- Ties a camera mast's upright plate to the case of the servo that turns it.
- Datum: the pan axis, z = 0 at the plate that the servo's horn stands on.
- Servo, spline down: its case is 20 mm wide, ends at y = 30.3 and reaches up to z = 43.3. Its ear beyond that ends at y = 37.35, has its upper face at z = 16.6, is 2.5 mm thick, and has two 4 mm holes at x = ±5, y = 34.85. Screws can come from below.
- Upright: 3 mm thick, inner face at y = 38, reaching from z = 6 to 137; two 3.4 mm holes at x = ±6, z = 33.
- Carried: 270 g, centred about 75 mm above the upright's two screws; jolts of 3 g.
- Everything turns with the servo's case, ±90°.
- 10 a year, dry.

Only 7.7 mm lies between servo and upright, so the piece is a plain block that fills it: 20 x 7.5 x 22 mm, standing on the ear. Ten small blocks a year are easiest printed in PA12, which takes tapping screws well.

A jolt puts 0.27 × 9.81 × 3 = 8 N on the mast, or 0.6 N m at the upright's screws and 8 × 0.0914 = 0.73 N m at the ear, 16.4 mm lower. The ear's screws have a poor lever against that, as they stand only 3 to 4 mm from the block's edges. I therefore bring the block within 0.2 mm of the case, so that it leans on the case's end when the mast rocks toward the servo. When it rocks outward, the screws are alone: the block tips over the ear's end, 2.5 mm from them, and pulls each with 0.73 / 0.0025 / 2 = 146 N. A 9.5 mm screw through the ear has about 4.7 mm of full thread in the block, behind its point. That is π × 2.9 × 4.7 = 43 mm² in shear, good for 430 N at a cautious 10 MPa, so the screws hold.

The screws mustn't meet. Those from the ear have holes 9 mm deep, up to z = 25.6. The upright's pass across at z = 33. A 9.5 mm screw through the 3 mm upright ends 6.5 mm into the 7.5 mm block, short of the servo.

The part in CadQuery (millimetres):

```python
"""Pan block. Stands on the pan servo's far ear, against the end of its case, and carries the upright"""

import cadquery as cq

PILOT_29 = 2.3
UPRIGHT_Y = 38
SERVO_L = 40.4
SERVO_W = 20
SERVO_AXIS = 10.1
SERVO_HOLES = (49.5, 10)
SERVO_MID = SERVO_L / 2 - SERVO_AXIS
HORN_TOP = 16.6
SERVO_PLAY, BLOCK_H, BLOCK_SCREWS = 0.2, 22, [(-6, 33), (6, 33)]  # the block between the pan servo and the upright
SIDES = (-1, 1)

face, ear = SERVO_L - SERVO_AXIS + SERVO_PLAY, SERVO_MID + SERVO_HOLES[0] / 2

pad = (
    cq.Workplane("XY", origin=(0, (face + UPRIGHT_Y) / 2, HORN_TOP))
    .box(SERVO_W, UPRIGHT_Y - face, BLOCK_H, centered=(True, True, False))
    .edges("|Z")
    .chamfer(0.5)
)

ear_holes = (
    cq.Workplane("XY", origin=(0, ear, HORN_TOP))
    .pushPoints([(side * SERVO_HOLES[1] / 2, 0) for side in SIDES])
    .circle(PILOT_29 / 2)
    .extrude(9)
)
upright_holes = (
    cq.Workplane("XZ", origin=(0, UPRIGHT_Y, 0))
    .pushPoints(BLOCK_SCREWS)
    .circle(PILOT_29 / 2)
    .extrude(UPRIGHT_Y - face)
)

result = pad.cut(ear_holes).cut(upright_holes)
```
